One piston design serves both oil cylinders of a tool changer. It must also brake itself at each end of its stroke.

- Bore 50 mm. The covers' faces stand 152 mm apart for a 114 stroke, and 75.7 for 37.7.
- Oil: 35 bar on either side, 6,870 N pushing.
- Rod: 20 mm, with a shoulder and a 27 mm long M16 x 1.5 end.
- Bought rings: seal 50 x 39 x 4.2, split magnet 49 x 42 x 5, split guide ring 50 x 47 x 8. Switches outside the tube sense the magnet at the middle of the piston's body.
- Each cover has a 25 mm hole, 31 deep, with a floating ring that seals round a 24 mm diameter. Its lip lies 4 mm inside the face.
- Braking takes the last 12 mm and should be even. Some oil also leaves past an adjustable needle.
- 400 a year.

Strokes and cover spacing leave 38 mm for the body. It is turned from 6061-T6, because a steel body would draw the magnet's field away from the switches. At 49.4 mm it stays 0.3 mm off the tube, and the guide ring does the sliding.

A 24 mm spear stands 16 mm out of each face. Its tapered tip enters the ring's lip 12 mm before the end and soon shuts the main way out. A groove 2.5 mm wide gets shallower along the spear and runs out 10.3 mm from the tip, so the outlet narrows as the piston slows. Over the last 1.7 mm only the needle passes oil.

The rod's shoulder sits in a 20 mm pilot, 5 deep, which centres the piston. Pushing loads its floor with 6,870 / 113 = 61 MPa. The M16 hole behind it is blind, so no oil can leak through. Two 5 mm holes in the far face take a pin spanner.

The part in CadQuery (millimetres):

```python
"""Piston."""

import cadquery as cq

CYLINDER_BORE = 50
PISTON_D, PISTON_L, PISTON_PILOT, PISTON_STUD, PIN_HOLE, PIN_CIRCLE = 49.4, 38, 5, 27, 5, 34  # holes for a pin spanner
SEAL_GROOVE, MAGNET_GROOVE, WEAR_GROOVE = (39, 6, 4.2), (42, 16.5, 5), (47, 26, 8)  # root, start, width
SPEAR_D = 24
SPEAR_L = 16
SPEAR_LEAD = 4
THROTTLE_W, THROTTLE_L, THROTTLE_FLOOR = 2.5, 12, (10.8, 12.2)  # a groove runs out along each spear, so that the cushion brakes evenly
SPEAR_TIPS = (-SPEAR_L, 1), (PISTON_L + SPEAR_L, -1)
ROD_D = 20
ROD_THREAD = 16

PISTON = [
    (SPEAR_D - 1.5, -SPEAR_L),
    (SPEAR_D, SPEAR_LEAD - SPEAR_L),
    (SPEAR_D, 0),
    (PISTON_D - 1, 0),
    (PISTON_D, 0.5),
    (PISTON_D, PISTON_L - 0.5),
    (PISTON_D - 1, PISTON_L),
    (SPEAR_D, PISTON_L),
    (SPEAR_D, PISTON_L + SPEAR_L - SPEAR_LEAD),
    (SPEAR_D - 1.5, PISTON_L + SPEAR_L),
]

part = (
    cq.Workplane("XZ")
    .polyline([(0, -SPEAR_L)] + [(d / 2, z) for d, z in PISTON] + [(0, PISTON_L + SPEAR_L)])
    .close()
    .revolve(360, (0, 0), (0, 1))
)

for root, start, width in (SEAL_GROOVE, MAGNET_GROOVE, WEAR_GROOVE):
    part = part.cut(
        cq.Workplane("XY", origin=(0, 0, start)).circle(CYLINDER_BORE / 2).circle(root / 2).extrude(width)
    )

part = (
    part.faces("<Z")
    .workplane(origin=(0, 0, -SPEAR_L))
    .cboreHole(ROD_THREAD, ROD_D, PISTON_PILOT, PISTON_PILOT + PISTON_STUD + 8)
)

part = (
    part.copyWorkplane(cq.Workplane("XY", origin=(0, 0, PISTON_L)))
    .pushPoints([(PIN_CIRCLE / 2, 0), (-PIN_CIRCLE / 2, 0)])
    .hole(PIN_HOLE, PIN_HOLE)
)

low, high = THROTTLE_FLOOR
for tip, way in SPEAR_TIPS:
    part = part.cut(
        cq.Workplane("YZ")
        .polyline([(low, tip), (high, tip), (high, tip + way * THROTTLE_L)])
        .close()
        .extrude(THROTTLE_W / 2, both=True)
    )

result = part
```
